An encoder with magnetic turn counting sits right behind a permanent-magnet brake in a servo motor, and this part has to screen it from the brake's field. It lies on an aluminium wall with a 29 mm opening, through which a 15 mm shaft end turns, and is held by four M3 screws on a 46 mm circle at 0°, 90°, 180° and 270°; two of them also clamp the encoder's spring feet, 8 mm wide. The heads of four M4 screws, 7 mm across, stand on a 56 mm circle at 45°, and cable openings above and below begin 28.5 mm from the axis. 12,000 are made a year.

A magnetic screen has to be soft steel, and a flat one is cheapest: 1 mm galvanised DX51D, pierced and blanked in one stroke.

The four M3 screws and the obstacles between them suggest the outline, a square of 41.5 mm standing on its corner. Each corner is rounded by 4.5 mm about its own screw hole and ends 27.5 mm from the axis, 1 mm short of the cable openings. The sides pass 20.8 mm from the axis, well inside the M4 heads, and still cover the 29 mm opening in the wall.

The middle hole is 17 mm, which leaves 1 mm round the turning shaft and keeps the gap in the screen small. The shaft is steel too and can lead some field through, so the effect on the encoder is to be tested. The screw holes are 3.4 mm.

CAD program (CadQuery, mm):

```python
"""Shield plate."""

import math
import cadquery as cq

M3_HOLE = 3.4
PLATE_SCREW_R = 23
PLATE_T, PLATE_HOLE, PLATE_CORNER = 1, 17, 4.5

plate = (
    cq.Workplane("XY")
    .polygon(4, 2 * (PLATE_SCREW_R + PLATE_CORNER * math.sqrt(2)))
    .extrude(PLATE_T)
    .edges("|Z")
    .fillet(PLATE_CORNER)
    .faces(">Z")
    .workplane()
    .hole(PLATE_HOLE)
    .polarArray(PLATE_SCREW_R, 0, 360, 4)
    .hole(M3_HOLE)
)

result = plate
```
